- Job: plain bearing at each end of a steering pivot on a slow farm vehicle.
- Housing: a steel boss 160 mm long, 100 mm outside, line-bored to 80 mm, with a grease nipple at mid length.
- Pin: 69.85 mm, upright, turning up to 43° each way. The plate below the boss and the cap above it are 170.3 mm apart, and both turn with the pin.
- Loads: the wheel bends the pin with 2,900 N m, which the two bearings share as a couple. The lower one also carries 5 kN of weight, doubled by bumps.
- Mud, water, irregular greasing.
- 24 a year.

Slow swinging under load, with dirt about, suits greased phosphor bronze better than rolling bearings, which would dent.

I make each bush 45 mm long in the boss. Their middles are then 115 mm apart, so 2,900 N m becomes 25 kN on each. Over 70 x 45 mm that is 8 MPa, light for bronze. The room between them holds grease.

A 5 mm flange takes the weight, so no separate thrust washer is needed. At 96 mm across it bears on about 3,200 mm², or 3 MPa with bumps. Two flanges and the boss add up to 170 mm, which leaves 0.3 mm of end play.

With a plain bore and flange, hardly any grease would reach the face that carries the weight: the weight shuts the lower flange against its plate, and the grease would leave by the 0.3 mm gap at the top. So each bush has four grooves, 4 mm wide and 1.5 mm deep, that run along its whole bore and on across the flange's face to the rim. With only one of them in the bore, the grease would leave by the face groove that it meets, and the other three would stay nearly dry. The grooves take at most 6 mm of the bore's 70 mm and 190 mm² of the face. That raises the pressure to 9 MPa in the bore, whichever way round the bush is pressed in, and to 3.4 MPa on the face with bumps, both still light.

The outside is 0.05 mm over 80 mm for a press fit. The bore is 70 mm and closes slightly when pressed in, leaving about 0.1 mm of play on the pin's diameter. Seat and bore are turned in one chucking so that they run true, with a lead-in on the entering end.

CAD program (CadQuery, mm):

```python
"""King bush."""

import cadquery as cq

PRESS = 0.05
KING_PIN = 70
KING_BUSH = (80, 45)
KING_BOSS = (100, 160)
BUSH_FLANGE = 5
GROOVE = (4, 1.5)  # for grease: width, depth


def turned(profile):
    """A profile (radius, z) revolved about z."""
    return cq.Workplane("XZ").polyline(profile).close().revolve(360, (0, 0), (0, 1))


def make_bush(pin, outside, long, flange, thick):
    """A flanged bush, its collar above z = 0; four grooves lead grease along its bore and across its face."""
    a, b = pin / 2, (outside + PRESS) / 2
    wide, deep = GROOVE
    bush = turned([(a, 0.5 - long), (a + 0.5, -long), (b - 0.5, -long), (b, 1 - long), (b, 0), (flange / 2, 0), (flange / 2, thick), (a + 1, thick), (a, thick - 1)])
    bore_grooves = (
        cq.Workplane("XY")
        .polarArray(a, 0, 360, 4)
        .rect(2 * deep, wide)
        .extrude(long + thick, both=True)
    )
    face = cq.Workplane("XY", origin=(0, 0, thick))
    return (
        bush.cut(bore_grooves)
        .cut(face.box(2 * flange, wide, 2 * deep))
        .cut(face.box(wide, 2 * flange, 2 * deep))
    )


result = make_bush(KING_PIN, *KING_BUSH, KING_BOSS[0] - 4, BUSH_FLANGE)
```
